A hollow pedestal carries the power socket on top of a motor's frame. This part keeps coolant out of the joint between them, to IP65, at up to about 100 °C. Positions are in mm from the socket's axis, x along the motor toward the rear.

- Pedestal's foot: x from -33 to 23.5, its front edge bowed out to -35.4; y ±22.2.
- Its hollow: x from -26 to 18.5, y ±16.5, with a post of radius 3.8 round each screw.
- Four M3 screws at (±15.875, ±15.875).
- Two metal stops, x from -27.3 to -26 and from 18.5 to 19.8, y ±8, must touch the frame. They hold the joint 0.8 open.
- The frame is flat, except for grooves along x whose edges begin at y = ±18.5.
- Wires and an earth screw on the motor's middle line pass through the joint.
- 10,000 a year.

Flat nitrile sheet resists oil and coolant, and a steel-rule die cuts the whole outline in one stroke. The sheet is 1 thick, so the 0.8 stops squeeze it by 20% however hard the screws are pulled.

The outside follows the pedestal's foot. The window runs from x = -27.8 to 20.3, 0.5 clear of both stops, and its R3 corners begin where the stops end.

Across, the window is only 22 wide, narrower than the hollow above it. That keeps rubber under the full width of the four posts, so 2.1 of clamped rubber parts each 3.4 screw hole from the hollow.

The weak place is along the sides. Between the hollow's edge at 16.5 and the groove at 18.5, only 2 of rubber is clamped on flat metal. A spray test has to confirm it.

CAD program (build123d, mm):

```python
"""Pedestal gasket."""

from math import cos, radians, sin, tan
from build123d import *

CLEARANCE = {2.5: 2.7, 3: 3.4, 4: 4.5, 5: 5.5}
SHELL_HOLES = 31.75
SHELL_M = 3
PEDESTAL_BOW = 2.4
FOOT = (-33, 23.5, 22.2)
ROOM_FRONT = -26
ROOM_REAR = 18.5
STOP_W = 1.3
FOOT_GASKET = 1


def swung(point, angle):
    """A point, with any corner radius it has, turned about the axis."""
    c, s = cos(radians(angle)), sin(radians(angle))
    return (point[0] * c - point[1] * s, point[0] * s + point[1] * c, *point[2:])


def around(points, count):
    return [swung(point, 360 * k / count) for k in range(count) for point in points]


SHELL_SCREWS = around([(SHELL_HOLES / 2, SHELL_HOLES / 2)], 4)


def rounded(before, corner, after):
    """Where a corner (x, y, radius) leaves its sides, and the middle of its arc; a sharp corner is one point."""
    at = Vector(*corner[:2])
    if len(corner) == 2:
        return [at]
    back, on = (Vector(*before[:2]) - at).normalized(), (Vector(*after[:2]) - at).normalized()
    half = radians(back.get_angle(on)) / 2
    leg, sag = corner[2] / tan(half), corner[2] / sin(half) - corner[2]
    return [at + back * leg, at + (back + on).normalized() * sag, at + on * leg]


def outline(corners, plane=Plane.XY):
    """A face through corners (x, y), or (x, y, radius) where they are rounded."""
    if sum(a[0] * b[1] - a[1] * b[0] for a, b in zip(corners, [*corners[1:], corners[0]])) < 0:
        corners = corners[::-1]
    bends = [rounded(corners[k - 1], corner, corners[(k + 1) % len(corners)]) for k, corner in enumerate(corners)]
    with BuildSketch(plane) as sketch:
        with BuildLine():
            add([Edge.make_line(bends[k - 1][-1], bend[0]) for k, bend in enumerate(bends)])
            add([Edge.make_three_point_arc(*bend) for bend in bends if len(bend) > 1])
        make_face()
    return sketch.sketch


def level(z):
    return Plane.XY.offset(z)


def bowed(z, front, rear, half, corner=2):
    """The pedestal's plan: square behind, bowed in front."""
    with BuildSketch(level(z)) as sketch:
        with BuildLine():
            Polyline((front, -half), (rear, -half), (rear, half), (front, half))
            ThreePointArc((front, half), (front - PEDESTAL_BOW, 0), (front, -half))
        make_face()
        fillet(sketch.vertices().group_by(Axis.X)[-1], corner)
        fillet(sketch.vertices().group_by(Axis.X)[0], corner / 2)
    return sketch.sketch


WINDOW_FRONT, WINDOW_REAR = ROOM_FRONT - STOP_W - 0.5, ROOM_REAR + STOP_W + 0.5
GASKET_WINDOW = [(WINDOW_FRONT, -11, 3), (WINDOW_REAR, -11, 3), (WINDOW_REAR, 11, 3), (WINDOW_FRONT, 11, 3)]

with BuildPart() as gasket:
    extrude(bowed(0, *FOOT), FOOT_GASKET)
    extrude(outline(GASKET_WINDOW), FOOT_GASKET, mode=Mode.SUBTRACT)
    with Locations(*SHELL_SCREWS):
        Hole(CLEARANCE[SHELL_M] / 2)

result = gasket.part
```
